- **Job:** base of a three-phase solid state relay. It carries 150 W from six chips into a greased heat sink and holds the relay down.
- **Datum:** centre of the plate, x along, y across.
- **Sink:** M4 or M5 screws at x ±46.05, y ±23.8, put in from the plate's ends.
- **On top:** six alumina tiles, soldered over the middle 63.8 x 43.6 mm. They expand less than metals do. Each carries one 7 x 10 mm chip on 1.2 mm of copper.
- **Housing:** held from below by four 3 mm screws with 90° countersunk heads, 5.5 mm across, at x ±32.5, y ±29.5. Heads must stay off the sink.
- **Cover:** its lips lie outside the plate's edges, 101.7 mm apart lengthwise and 73.6 mm across, and reach 1.5 mm down from the top face, clear of the sink.
- **Mass:** 100 g at most.
- **Quantity:** 30,000 a year.

The plate must pass heat, take solder and stay light. Aluminium 5052 at 3.2 mm weighs about 62 g; copper would weigh 207 g. Each chip's 25 W enters it over about 10 x 13 mm and, spreading at 45°, leaves over about 16 x 19 mm, a mean of 200 mm². The drop through it is small: 25 W x 3.2 mm/(138 W/m·K x 200 mm²) = 2.9 K.

It is blanked from sheet at 101.3 x 73.2 mm, which leaves 0.2 mm to the cover's lips. The four fixing slots are 5.2 mm wide, clear M5 and open at the ends, so a screw can slide in sideways. They are wider than the sheet is thick, which suits a punch.

The housing screws pass 3.4 mm holes with 6.5 mm countersinks. A 5.5 mm head then sits 0.5 mm below the sink face, and 1.65 mm of straight hole remains above the cone.

Nickel plating goes only where the tiles are soldered. The plate is struck slightly convex beforehand, to counter the bow as the soldered tiles cool.

The part in build123d (millimetres):

```python
"""Baseplate. Struck a little convex, it comes out flat once the tiles are soldered on."""

from build123d import *

PLATE_L, PLATE_W, PLATE_T, PLATE_R = 101.3, 73.2, 3.2, 0.7
SLOTS_X, SLOTS_Y, SLOT_W = 92.1, 47.6, 5.2
POST_X = 32.5
POST_Y = 29.5
FIXING_HOLE = 3.4
FIXING_SINK = 6.5
POSTS = GridLocations(2 * POST_X, 2 * POST_Y, 2, 2).locations


def below(z):
    """A sketch plane at height z that faces down. The sink face is at z = 0, the tiles' face at z = PLATE_T."""
    return Plane((0, 0, z), x_dir=(1, 0, 0), z_dir=(0, 0, -1))


with BuildPart() as plate:
    with BuildSketch() as outline:
        Rectangle(PLATE_L, PLATE_W)
        with GridLocations(PLATE_L, SLOTS_Y, 2, 2):
            SlotCenterToCenter(PLATE_L - SLOTS_X, SLOT_W, mode=Mode.SUBTRACT)
        columns = outline.vertices().group_by(Axis.X)
        fillet(columns[0] + columns[-1], PLATE_R)
    extrude(amount=PLATE_T)
    with Locations(below(0)), Locations(*POSTS):
        CounterSinkHole(FIXING_HOLE / 2, FIXING_SINK / 2, counter_sink_angle=90)

result = plate.part
```
